An outdoor surge arrester is earthed through two clamps. In each, this part draws a stranded conductor down into a saddle on a steel bracket. 4,000 a year.

Heights are from the saddle's floor, on the clamp's axis.

- **Conductors:** 7 to 21 mm across, entering endwise without lugs once the part is lifted by hand, nut still on
- **Saddle:** a slot 22 mm wide at the floor, open at both ends, between two walls. The conductor crosses it, resting in a cradle on each wall: lowest point at +25, radius 19 mm, 11.7 to 14.7 mm from the axis. Wall tops at +29.
- **Below:** 13 mm hole through the 4 mm floor, 14.3 mm hole through the 5 mm bracket, then a 3 mm conical washer and an M12 nut 10.8 mm high. Free space down to −60.
- **Load:** nut tightened to 20 Nm, with no second spanner
- **Site:** rain, −40 to +40 °C

The eye must open to 21 mm yet still pull on 7 mm. Its 22 mm hole tops out at +30, so it closes to 5 mm above the cradles. Lifted 16 mm, it admits the largest conductor; washer and nut then reach 38.8 mm down the 45 mm shank.

The head is 20 mm thick, so the slot's walls stop it turning with the nut. Alone, it would push the conductor down between the cradles. A hood 29 mm long therefore reaches over both and pinches the conductor against them. Its underside clears the cradles by 1 mm, for casting scatter.

At 20 Nm the pull is 20/(0.2 × 0.012) = 8.3 kN. On a 7 mm conductor the 8 mm crown bends most: 8,300/4 × (26 − 3.5) = 47 Nm over about 275 mm³, 170 MPa. Tin bronze would yield; aluminium bronze should just hold, to be tested.

Sand casting suits 4,000 a year. Parted across the eye, with 1.5° draft, the hole needs no core. The shank is turned and threaded M12, and the part tinned.

The part in CadQuery (millimetres):

```python
"""Eyebolt."""

import cadquery as cq

BOLT_D = 12
DRAFT = 1.5
SADDLE_FLOOR = 4
CRADLE_Z, CRADLE_R = 29, 19
EYE_W, EYE_H, HOOD_L, SHANK_L, SEAM = 30, 38, 29, 45, 0.4
EYE_T, EYE_D, EYE_Z = 20, 22, 19
CAST_PLAY = 1


def eye_head():
    """The eye with its hood, which reaches out over the saddle's cradles; parted at y = 0."""
    crown = EYE_H - EYE_W / 2
    head = (
        cq.Workplane("XZ")
        .moveTo(-EYE_W / 2, -2)
        .lineTo(EYE_W / 2, -2)
        .lineTo(EYE_W / 2, crown)
        .threePointArc((0, EYE_H), (-EYE_W / 2, crown))
        .close()
        .extrude(HOOD_L / 2, taper=DRAFT)
        .faces("<Y")
        .edges(">Z")
        .fillet(2)
    )
    eye = cq.Workplane("XZ").center(0, EYE_Z).circle(EYE_D / 2).extrude(HOOD_L / 2, taper=-DRAFT)
    hood = (
        cq.Workplane("XZ", origin=(0, -EYE_T / 2, CRADLE_Z + CRADLE_R - SADDLE_FLOOR))
        .circle(CRADLE_R - CAST_PLAY)
        .extrude(HOOD_L / 2, taper=DRAFT)
    )
    around_hood = (
        cq.Workplane("XZ", origin=(0, -EYE_T / 2, 0))
        .rect(3 * EYE_W, 3 * EYE_H)
        .extrude(HOOD_L / 2)
        .cut(hood)
    )
    # Seam over the crown, where the mould parts
    seam = (
        cq.Workplane("XY", origin=(0, 0, crown))
        .polyline([(EYE_W / 2 - SEAM, 0), (EYE_W / 2 - SEAM, -2 * SEAM), (EYE_W / 2 + SEAM, 0)])
        .close()
        .revolve(180, (0, 0, 0), (0, -1, 0))
    )
    return head.cut(eye).cut(around_hood).union(seam).mirror("XZ", union=True)


below = cq.Workplane("XY").rect(3 * EYE_W, 3 * EYE_W).extrude(-EYE_H)
shank = cq.Workplane("XY").circle(BOLT_D / 2).extrude(-SHANK_L).faces("<Z").edges().chamfer(1.2)

result = eye_head().cut(below).union(shank)
```
